- **Job:** close one end of a low box that shields a circuit breaker on a machine's wall. The same piece serves both ends. Sizes are out from the wall and up from the floor, in mm.
- **Breaker:** stands 70 out, between heights 185 and 245.
- **Hood:** a welded 2 mm sheet whose roof falls from 278 at the wall to 266 at 145 out. Its front then drops to 244. The cheek closes its end flush.
- **Tab:** a strip flat on the wall, from 172 to 278, joins the cheek to the wall.
- **Flap:** a 2 mm sheet of about 1 kg with its window. Its outer face is 145 out, and it reaches from 242 down to 80. It covers the cheek's front edge and shuts against it.
- **Surroundings:** clean room, painted white with the box.
- **Quantity:** 80 a year.

This is a flat 2 mm piece of DC01, cut by laser, welded to the hood and tab, and coated with them. It has no bends or holes, so the same blank fits either end.

Its top and upper front follow the hood's outer faces. Below 244 mm the front edge steps back from 145 to 143 mm. The 2 mm flap shuts on that edge and lies flush with the hood.

The full depth is needed only where the breaker stands. The cheek therefore meets the wall from 172 to 278 mm, along the tab. Below that it becomes a leg, 43 mm wide at the foot, which backs the flap's edge down to 80 mm. A 70 mm radius leads from the leg into the upper part, so there is no sharp inner corner where a knock on the leg would bend it.

The part in CadQuery (millimetres):

```python
"""Box cheek. Its front edge is set back for the flap, which shuts on it."""

import cadquery as cq

SKIRT = 80
SKIN = 2
SEAM = 1
BOX_OUT = 145
BOX_TOP = 278
BOX_NECK = 172
BOX_SEAM = 243


cheek = (
    cq.Workplane("YZ")
    .polyline([
        (0, BOX_NECK),
        (0, BOX_TOP),
        (-BOX_OUT, BOX_TOP - 12),
        (-BOX_OUT, BOX_SEAM + SEAM),
        (SKIN - BOX_OUT, BOX_SEAM + SEAM),
        (SKIN - BOX_OUT, SKIRT),
        (-BOX_OUT + 45, SKIRT),
        (-BOX_OUT + 70, BOX_NECK),
    ])
    .close()
    .extrude(SKIN)
    .edges(cq.selectors.NearestToPointSelector((SKIN / 2, -BOX_OUT, BOX_TOP - 12)))
    .fillet(4)
    .edges(cq.selectors.NearestToPointSelector((SKIN / 2, -BOX_OUT + 70, BOX_NECK)))
    .fillet(70)
)

result = cheek
```
